The rear foot of a levelled table stands 100 mm beyond the housing that carries it, and this arm reaches out to it. The datum is the foot's axis at the arm's top. The arm lies in a groove 18.1 mm wide, which runs from 100 to 138 mm from the datum; its floor is 20 mm below the datum and has M5 threads at 109 and 130 mm. The foot is a ball-ended bush in a dished washer, 12 mm across, whose seat lies 5 mm below the arm's top; an M4 screw through the bush locks it. The table can come down to 1 mm above the arm. A cassette puts 17 N on the foot, and a jam 750 N. One per lift, 120 a year.

This is a cantilever, so I check it where it leaves the housing and where the screws weaken it. A bar of 18 × 20 mm fits the groove's width and the height above its floor. A jam bends it with 750 × 100 = 75 N m at the housing's edge, or 75 000/1200 = 63 MPa. At the nearer screw the moment is smaller, but the counterbore takes metal from the top, and the stress is about 76 MPa. 6061-T6 bears both easily. Under the cassette the end sinks less than 0.01 mm.

The M5 heads lie in counterbores 5.5 mm deep, below the table. The free end is rounded about the foot's axis. Its recess, 13 mm wide and 5 mm deep, gives the washer 0.5 mm to find its place and leaves 2.5 mm of wall. Below it the M4 thread has 9 mm of length and ends inside the bar. It is milled from bar and anodised black.

The model, in build123d:

```python
"""Outrigger. It carries the rear levelling bush, beyond the cassette's centre."""

from dataclasses import dataclass
from math import radians, tan
from build123d import *

Z = Vector(0, 0, 1)
PITCH = {2.5: 0.45, 3: 0.5, 4: 0.7, 5: 0.8, 8: 1, 12: 1}  # M8 and M12 are fine threads
CLEAR = {2.5: 2.9, 3: 3.4, 4: 4.5, 5: 5.5}
SUNK = 0.2  # countersunk heads lie this far under the face
DRILL_POINT = 140


@dataclass
class Holes:
    """Like holes in one piece: where they enter, the way in, their diameter and depth."""
    name: str
    at: list
    way: Vector
    d: float
    depth: float
    kind: str = "drilled"  # or tapped, reamed, slotted
    blind: float = 0  # how much further the drill goes in a blind hole
    mouth: float = 0  # diameter of a 90 degree countersink
    counterbore: tuple = (0, 0)  # diameter, depth
    slide: Vector = None  # of a slot, from the centre of one end to that of the other

    @property
    def core(self):
        if self.kind == "reamed":
            return round(self.d - 0.2, 1)
        return self.d - PITCH[self.d] if self.kind == "tapped" else self.d

    @property
    def point(self):
        return self.core / 2 / tan(radians(DRILL_POINT / 2))

    def seats(self, place=Location(), proud=0):
        """Where the screws or pins of these holes bear, with z pointing out."""
        down = self.counterbore[1] + (SUNK if self.mouth and self.kind == "drilled" else 0) - proud
        return [place * Plane(Vector(p) + self.way * down, z_dir=-self.way).location for p in self.at]

    def exits(self, place, other=Location()):
        """Where the holes come out, in the coordinates of the piece that lies behind them."""
        return [(other.inverse() * place * Pos(Vector(p) + self.way * self.depth)).position for p in self.at]

    def threads(self):
        return [thread(False, self.d, Vector(p) + self.way * self.counterbore[1], Vector(p) + self.way * self.depth) for p in self.at]


def clearance(name, at, way, screw, depth, **more):
    return Holes(name, at, way, CLEAR[screw], depth, **more)


def tapped(name, at, way, screw, depth, blind=3, **more):
    """blind: pitches of drilled hole under the thread; 0 for a hole that goes through."""
    return Holes(name, at, way, screw, depth, "tapped", blind * PITCH[screw], **more)


def thread(male, d, start, end):
    return {"male": male, "d": d, "pitch": PITCH[d], "from": list(start), "to": list(end)}


LEVEL_REAR_Y = 195
OUTRIGGER_W = 18
OUTRIGGER_H = 20
OUTRIGGER_START = 57
OUTRIGGER_SCREW_Y = (65, 86)
DISH_RECESS = (13, 5)
OUTRIGGER_SCREWS = clearance("housing screws", [(0, y - LEVEL_REAR_Y, 0) for y in OUTRIGGER_SCREW_Y], -Z, 5, OUTRIGGER_H, counterbore=(10, 5.5))
OUTRIGGER_HOLES = [OUTRIGGER_SCREWS, tapped("lock screw", [(0, 0, 0)], -Z, 4, DISH_RECESS[1] + 9, counterbore=DISH_RECESS)]


def turned(profile):
    """A solid of revolution about z from its (radius, z) corners."""
    with BuildPart() as part:
        with BuildSketch(Plane.XZ):
            Polygon(*profile, align=None)
        revolve(axis=Axis.Z)
    return part.part


def drill(*groups):
    """Cuts groups of holes from the piece being built."""
    for g in groups:
        if g.slide:
            for width, depth in [(g.d, g.depth), g.counterbore][:2 if g.counterbore[0] else 1]:
                with BuildSketch(*[Plane(p, x_dir=g.slide, z_dir=g.way) for p in g.at]) as slots:
                    SlotCenterToCenter(g.slide.length, width)
                extrude(slots.sketch, amount=depth, dir=g.way, mode=Mode.SUBTRACT)
            continue
        r, (bore_d, bore_depth) = g.d / 2, g.counterbore
        mouth = [(g.mouth / 2, 0), (r, r - g.mouth / 2)] if g.mouth else [(bore_d / 2, 0), (bore_d / 2, -bore_depth), (r, -bore_depth)] if bore_d else [(r, 0)]
        bottom = -g.depth - g.blind
        end = [(g.core / 2, -g.depth), (g.core / 2, bottom), (0, bottom - g.point)] if g.blind else [(0, -g.depth)]
        tool = turned([(0, 0), *mouth, (r, -g.depth), *end])
        with Locations(*[Plane(p, z_dir=-g.way).location for p in g.at]):
            add(tool, mode=Mode.SUBTRACT)


def span(xs, ys, radius=0, mode=Mode.ADD):
    """A rectangle between two x and two y, in the sketch being drawn."""
    with Locations((sum(xs) / 2, sum(ys) / 2)):
        size = abs(xs[1] - xs[0]), abs(ys[1] - ys[0])
        return RectangleRounded(*size, radius, mode=mode) if radius else Rectangle(*size, mode=mode)


def about(size, middle=0):
    return middle - size / 2, middle + size / 2


with BuildPart() as part:
    with BuildSketch():
        Circle(OUTRIGGER_W / 2)
        span(about(OUTRIGGER_W), (OUTRIGGER_START - LEVEL_REAR_Y, 0))
    extrude(amount=-OUTRIGGER_H)
    drill(*OUTRIGGER_HOLES)

result = part.part
```
